When a tool is taken off a robot and put back, it must return to the same centre. This part centres the tool's adapter plate on the robot's flange.

- The flange has an 80 H7 recess, 8 mm deep.
- The adapter plate has an 80 mm recess, also 8 mm deep, facing it.
- The two faces must meet fully when they are screwed together.
- The tool weighs up to 130 kg. Allow twice its weight sideways, 2,550 N. Screws carry the rest, and a separate dowel stops rotation.
- The part must go in by hand. 12 are needed a year.

A plain ring does this, and at a dozen a year it is turned from C45 bar and blackened against rust. Its outside is 79.97 mm, so it slips into both recesses with 0.03 mm to spare. It is 15.9 mm long against 16 mm of recess, so the faces meet and the ring never carries the clamping force.

Sideways load presses it with about 2,550 / (80 × 8) = 4 MPa, which is little for steel. The 62 mm bore leaves a 9 mm wall, stiff enough to stay round. Chamfers of 0.5 mm on all edges lead it in.

The part in CadQuery (millimetres):

```python
"""Pilot ring."""

import cadquery as cq

LEAD_IN = 0.5
SLIP = 0.06
TOOL_PILOT = 80
PILOT_RING_L = 16


pilot = (
    cq.Workplane("XY")
    .circle((TOOL_PILOT - SLIP / 2) / 2)
    .circle((TOOL_PILOT - 18) / 2)
    .extrude(PILOT_RING_L - 0.1)
    .faces("|Z")
    .edges()
    .chamfer(LEAD_IN)
)

result = pilot
```
